- Keeps pull, push and twist on a cable from reaching the wires and boards inside a fixed hollow axle.
- Cable: round, sleeved, 5 mm outside.
- Axle, measured from an internal shoulder: bore 9.5 mm for the first 2.5 mm, then opening to 10 mm for at least 15 mm. The cable leaves through a 7 mm hole in the shoulder.
- Goes in from the 10 mm side, already on the cable.
- Load: a 50 N tug out through the 7 mm hole, plus handling twist.
- Dry side of a seal; up to 80 °C.
- 30,000 a year.

A tug should end on metal, so the cable gets a ferrule with a flange too big for the 7 mm hole. C260 brass is ductile enough to crimp without cracking, and the whole piece comes off the bar in one chucking.

The barrel is 6.4 mm outside and 5 mm inside. That 0.7 mm wall is thin enough to crimp, over 3.2 mm of length. Its bore is chamfered at the inner end, where the wires come out.

The flange is 2.5 mm long, as long as its seat, and 9.54 mm across. With 0.04 mm of press and a knurl it resists push and twist. Pull goes straight into the shoulder: 50 N on about 24 mm² is 2 MPa. A 0.3 mm chamfer on the leading edge starts the press.

The part in FreeCAD (millimetres):

```python
"""Cable stop. The barrel is crimped on the cable. The knurled flange is pressed in against the axle's shoulder, and takes pull, push and twist.
The knurl isn't drawn; the flange's diameter is the size over it."""

import FreeCAD as App
import Part
from FreeCAD import Vector

LEAD = 0.3  # lead-in chamfer on seats and spigots
STOP_SEAT_D = 9.5
CABLE_D, STOP_PRESS, STOP_FLANGE_L, STOP_BARREL_D, STOP_L = 5, 0.04, 2.5, 6.4, 5.7


def outline(corners):
    """A closed face through corners (u, v) on XZ; it is a half section to revolve."""
    points = [Vector(u, 0, v) for u, v in corners]
    return Part.Face(Part.makePolygon(points + points[:1]))


def stop_section():
    """Outside and bore of the cable stop, each from the barrel's end."""
    flange, barrel, bore = (STOP_SEAT_D + STOP_PRESS) / 2, STOP_BARREL_D / 2, CABLE_D / 2
    outside = [(barrel, STOP_L), (barrel, STOP_FLANGE_L), (flange, STOP_FLANGE_L), (flange, LEAD), (flange - LEAD, 0)]
    return outside, [(bore + LEAD, STOP_L), (bore, STOP_L - LEAD), (bore, 0)]


outside, inside = stop_section()
stop = outline(outside + inside[::-1]).revolve(Vector(0, 0, 0), Vector(0, 0, 1), 360)

result = stop
Part.show(result)
```
